I need a carrier for a drone's battery, with the camera fixed under it. One per craft, 300 a year.

It hangs from four posts, 5 mm in diameter, at X = ±32 and Y = ±45 mm from its centre, each with an M2.5 x 6 screw from below that must reach 4 mm into the post. The battery lies along Y between the posts. It is up to 40 mm wide, and a 25 mm strap round it holds it down. Battery and camera weigh 1.1 kg together and pull with 22 N in a hard climb.

Build this batch from stock, which holds no carbon fibre. It will only be handled on the ground, but the shape must stay the same for flight.

The 6 mm screws must reach 4 mm into the posts, which leaves 2 mm for the carrier. It is a flat routed plate, in phenolic laminate from stock.

It is 102 mm long and 62 mm wide. Only at the posts does it widen to 72 mm, in ears 16 mm long, which leaves 4 mm from the screw's centre to the edge without carrying that width along the whole tray.

Two slots of 28 x 5 mm at X = ±22 mm pass the 25 mm strap close beside the battery. Three narrow slots and an 8 mm hole lie between them.

The camera's screw pattern is not given, and the middle of the plate can't take its screws. The strap passes under the plate and covers the 8 mm hole, and in the narrow slots' free ends, beyond Y = ±14 mm, the screws' heads would press into the battery. So the camera has four 2.7 mm holes of its own beside the battery, at X = ±26 and Y = ±22 mm. A 4.7 mm screw head there stays 26 - 2.35 - 20 = 3.65 mm clear of the battery.

Under each hole hangs a bought M2.5 spacer, 10 mm long and tapped through, which keeps the camera clear of the strap. An M2.5 x 6 screw from above reaches 4 mm into it. A mounting plate 2 mm thick is asked of the camera's designer, with the same four holes and the camera's own pattern. Four more M2.5 x 6 screws hold it from below, and also reach 4 mm into the spacers.

The weakest section runs through the strap slots and the round hole: 62 - 10 - 8 = 44 mm. Through the camera's holes and two narrow slots, 62 - 5.4 - 6 = 50.6 mm are left. With all 22 N at mid-span, 22 x 90 / 4 = 495 N mm over 44 x 2² / 6 = 29 mm³ is 17 MPa. Outer corners are rounded to 2.4 mm.

The part in CadQuery (millimetres):

```python
"""Tray."""

import cadquery as cq

PLATE = 2
M25_CLEAR = 2.7
TRAY_W, TRAY_L, TRAY_EAR_W, TRAY_EAR_L = 62, 102, 72, 16
POST_SPAN = (64, 90)
STRAP_SLOT, STRAP_X = (28, 5), 22  # for 25 mm straps
TRAY_SLOT, TRAY_SLOT_AT, TRAY_HOLE_D, TRAY_HOLE_Y = (18, 3), [(0, -20), (0, 14), (5, 14)], 8, -3
CAMERA_SPAN = (52, 44)  # the camera's screws, beside the battery and clear of the strap


def corners(width, length, y=0):
    return [(i * width / 2, y + j * length / 2) for i in (-1, 1) for j in (-1, 1)]


POSTS = corners(*POST_SPAN)
CAMERA_SCREWS = corners(*CAMERA_SPAN)

tray = (
    cq.Workplane("XY")
    .rect(TRAY_W, TRAY_L)
    .extrude(PLATE)
    .rarray(1, TRAY_L - TRAY_EAR_L, 1, 2)
    .rect(TRAY_EAR_W, TRAY_EAR_L)
    .extrude(PLATE)
    .edges("|Z")
    .fillet(2.4)
    .faces(">Z")
    .workplane(origin=(0, 0, 0))
    .pushPoints(POSTS + CAMERA_SCREWS)
    .hole(M25_CLEAR)
    .rarray(2 * STRAP_X, 1, 2, 1)
    .slot2D(*STRAP_SLOT, angle=90)
    .cutThruAll()
    .pushPoints(TRAY_SLOT_AT)
    .slot2D(*TRAY_SLOT, angle=90)
    .cutThruAll()
    .pushPoints([(0, TRAY_HOLE_Y)])
    .hole(TRAY_HOLE_D)
)

result = tray
```
